- Carries a small camera board between two fixed arms. Pupils tilt it by hand to at least 30° above and below the horizon, and it must stay put.
- Datum: centre of the board's front face; y up, z along the view.
- Board: 25 x 24 x 1 mm, 2.2 mm holes at x = ±10.5, y = −2.5 and 10. Parts on its back stand 1 mm high.
- Ribbon socket: on the back, over the lowest 5.5 mm, 2.6 mm deep. The ribbon leaves downward.
- Arms: 2 mm thick, inner faces 31 mm apart (closing to 24 mm from 7 to 13 mm behind the eyes), with 3.95 mm eyes at y = −3.5, z = −3. Slit snap rivets of 4 mm enter from outside and grip 4 mm; their barbs are 4.8 mm wide and 0.7 mm long.
- The load is the 3 g camera and a pupil's finger.
- Indoors; 400 a year.

The tilt is held by friction alone, so the eyes in both cheeks are reamed to 3.95 mm for the 4 mm rivets. The cheeks' outer faces are 30.6 mm apart, 0.2 mm clear of each arm, with a chamfer to lead them in. Behind each eye a 5 mm recess lets the barbs open.

A 2 mm plate joins the cheeks behind the board. Four bosses 1.5 mm high keep it off the 1 mm parts. The plate stops at y = −6, above the ribbon socket, which is deeper than the bosses.

Two printed pins locate the board in its upper holes. Two M2 screws hold it through the lower ones, with nuts in shallow hexagonal pockets, so only one tool is needed. The rear edges of the cheeks are bevelled to clear the arms as the camera tilts up.

The part is printed in PLA on its top edge, so that the layers run from the plate round into both cheeks.

CAD program (CadQuery, mm):

```python
"""Camera holder."""

import math

import cadquery as cq

WALL = 2
RIVET_D = 4
BARB_L = 0.7
BARB_ROOM_D = 5
TIGHT_EYE_D = RIVET_D - 0.05  # reamed; the slit rivet is tight in it and keeps the camera module's tilt
LEAD_IN = 0.3
END_PLAY = 0.2
ARM_INNER = 15.5
CAMERA_H = 24
CAMERA_T = 1
LENS_Y = -2.5
CAMERA_SCREWS, CAMERA_PINS = ([(x, y) for x in (-10.5, 10.5)] for y in (LENS_Y, 10))
CAMERA_HOLES = CAMERA_SCREWS + CAMERA_PINS
CAMERA_PARTS_H = 1
CAMERA_SOCKET_H = 5.5
HOLDER_PIVOT_Y, HOLDER_PIVOT_Z = -3.5, -3
HOLDER_EAR_R, HOLDER_CHEEK_L, HOLDER_CHEEK_DEPTH, HOLDER_HOLE_D, HOLDER_RIM = 5, 26.5, 5, 2.4, 0.3
HOLDER_BOSS_D, HOLDER_BOSS_H, HOLDER_PIN_D = 4, CAMERA_PARTS_H + 0.5, 2  # the bosses keep the parts on the board's back off the plate
HOLDER_BEVEL = 2.5  # on the back of the cheeks, which clears the arms as the holder tilts up
CAMERA_NUT_AF = 4
NUT_POCKET = 0.8
HOLDER_DRILL_ROOM = 1.7
HOLDER_BACK = CAMERA_T + HOLDER_BOSS_H + WALL

inner, outer, top = ARM_INNER - WALL, ARM_INNER - END_PLAY, CAMERA_H / 2 + HOLDER_RIM
bottom = CAMERA_SOCKET_H + 0.5 - CAMERA_H / 2

cheek = (
    cq.Workplane("YZ", origin=(inner, 0, 0))
    .moveTo(top - HOLDER_CHEEK_L / 2, -HOLDER_CHEEK_DEPTH / 2)
    .rect(HOLDER_CHEEK_L, HOLDER_CHEEK_DEPTH)
    .extrude(outer - inner)
    .moveTo(HOLDER_PIVOT_Y, HOLDER_PIVOT_Z)
    .circle(HOLDER_EAR_R)
    .extrude(outer - inner)
    .faces(">X")
    .edges()
    .chamfer(LEAD_IN)  # leads it in between the arms
)
bevel = (
    cq.Workplane("XZ", origin=(0, top, 0))
    .polyline([(inner, -HOLDER_CHEEK_DEPTH), (outer, -HOLDER_CHEEK_DEPTH), (outer, HOLDER_BEVEL - HOLDER_CHEEK_DEPTH)])
    .close()
    .extrude(top - HOLDER_PIVOT_Y - HOLDER_EAR_R)
)
cheek = cheek.cut(bevel)

plate = (
    cq.Workplane("XY", origin=(0, 0, -HOLDER_BACK))
    .moveTo(0, (top + bottom) / 2)
    .rect(2 * inner, top - bottom)
    .extrude(WALL)
)
bosses = (
    cq.Workplane("XY", origin=(0, 0, -CAMERA_T))
    .pushPoints(CAMERA_HOLES)
    .circle(HOLDER_BOSS_D / 2)
    .extrude(-HOLDER_BOSS_H)
)
pins = (
    cq.Workplane("XY", origin=(0, 0, -CAMERA_T))
    .pushPoints(CAMERA_PINS)
    .circle(HOLDER_PIN_D / 2)
    .extrude(CAMERA_T + LEAD_IN)
    .faces(">Z")
    .edges()
    .chamfer(LEAD_IN)
)
holder = plate.union(cheek).union(cheek.mirror("YZ")).union(bosses).union(pins)

screw_holes = (
    cq.Workplane("XY", origin=(0, 0, -HOLDER_BACK))
    .pushPoints(CAMERA_SCREWS)
    .circle(HOLDER_HOLE_D / 2)
    .extrude(HOLDER_BACK)
)
holder = holder.cut(screw_holes)

nut_r = (CAMERA_NUT_AF + END_PLAY) / 2 / math.cos(math.radians(30))
nut_corners = [(nut_r * math.cos(math.radians(a)), nut_r * math.sin(math.radians(a))) for a in range(30, 390, 60)]
nut_pocket = cq.Workplane("XY").polyline(nut_corners).close().extrude(NUT_POCKET)  # keeps the nuts from turning
for x, y in CAMERA_SCREWS:
    holder = holder.cut(nut_pocket.translate((x, y, -HOLDER_BACK)))

# rivet hole with a lead-in, and room for the barbs and for the drill's point
room = BARB_L + END_PLAY
eye = (
    cq.Workplane("XY", origin=(0, HOLDER_PIVOT_Y, HOLDER_PIVOT_Z))
    .polyline([
        (inner - HOLDER_DRILL_ROOM, 0),
        (inner - room, BARB_ROOM_D / 2 * (1 - room / HOLDER_DRILL_ROOM)),
        (inner - room, BARB_ROOM_D / 2),
        (inner, BARB_ROOM_D / 2),
        (inner, TIGHT_EYE_D / 2),
        (outer - LEAD_IN, TIGHT_EYE_D / 2),
        (outer, TIGHT_EYE_D / 2 + LEAD_IN),
        (outer, 0),
    ])
    .close()
    .revolve(360, (0, 0, 0), (1, 0, 0))
)
holder = holder.cut(eye).cut(eye.mirror("YZ"))

result = holder
```
